We clamp a tool body in a 174.3 mm bore by pressing one hinged finger against the wall. It folds up as the body is lowered in.

Zero is the hinge, a 5.98 mm shoulder screw across a slot 5.4 mm wide. With the finger upright, the wall is 9.65 mm outward of the hinge. The slot's floor is 7.5 mm inward up to 55 mm high, then 2.5 mm inward up to 60 mm. A clamp screw comes straight down above the hinge. It is M8 with a 90 degree cone, 2 mm across at its tip, and the tip is 52 mm up when the finger is tight. Outside the bore the finger drops level onto a 3 mm pin, centred 3.5 mm outward of the hinge and 8.5 mm below it.

The screw pushes with 2,500 N, and about 1,500 N should reach the wall without scoring it. 100 a year.

The screw pushes down and the wall needs a push outward, so the finger's tip carries a 45 degree ramp that matches the cone. The cone would dent soft steel. The finger is therefore C45, hardened to about 50 HRC.

It is laser cut from 5 mm plate, one thickness throughout, with 0.4 mm of play in the slot. The hinge hole is 6.1 mm. Pressed with 2,500 N, it sees 2,500 / (5 × 5.98) = 84 MPa.

The land that touches the wall is 11 mm long, at the tip, directly outward of the ramp, so the push goes nearly straight through. It is crowned across the thickness to a 40 mm radius, tighter than the bore's 87 mm, which keeps its edges off the wall.

The hub's radius is 7 mm: it clears the slot's floor by 0.5 mm, and its straight underside rests on the pin when the finger lies level. From the hub the finger tapers to the ramp.

The part in CadQuery (millimetres):

```python
"""Finger, drawn lying level: the hinge's axis is x = y = 0, and x runs to the tip. Once it is folded upright, x points up and -y to the wall."""

import math

import cadquery as cq

BORE_D = 174.3
FINGER_T, FINGER_L, FINGER_HUB_R, FINGER_LAND, FINGER_RAMP, FINGER_CROWN = 5, 57, 7, 12, 5, 40
FINGER_Y = 77.5
FINGER_HOLE = 6.1
CLAMP_TIP = 2
LAND_Y = FINGER_Y - BORE_D / 2


def finger_outline(land=LAND_Y):
    """A taper from the hub to the 45 degree ramp for the clamp screw; the land under its tip bears on the bore."""
    ramp = (FINGER_L - FINGER_RAMP, -CLAMP_TIP / 2)
    hub = [
        (FINGER_HUB_R * math.cos(math.radians(a)), FINGER_HUB_R * math.sin(math.radians(a)))
        for a in (81, 175.5)
    ]
    return (
        cq.Workplane("XY")
        .moveTo(*hub[0])
        .threePointArc(hub[1], (0, -FINGER_HUB_R))
        .lineTo(FINGER_L / 2, -FINGER_HUB_R)
        .lineTo(FINGER_L - FINGER_LAND, land)
        .lineTo(FINGER_L, land)
        .lineTo(FINGER_L, ramp[1] - FINGER_RAMP)
        .lineTo(*ramp)
        .close()
    )


# the land is crowned, so that its edges stay off the wall
crown = (
    cq.Workplane("YZ", origin=(0, LAND_Y + FINGER_CROWN, FINGER_T / 2))
    .circle(FINGER_CROWN)
    .extrude(1.5 * FINGER_L, both=True)
)

finger = (
    finger_outline()
    .extrude(FINGER_T)
    .edges("|Z")
    .edges(cq.selectors.BoxSelector((FINGER_L - FINGER_RAMP - 1, LAND_Y - 1, -1), (FINGER_L + 1, 1, FINGER_T + 1)))
    .fillet(1)
    .faces(">Z")
    .workplane(origin=(0, 0, 0))
    .hole(FINGER_HOLE)
    .intersect(crown)
)

result = finger
```
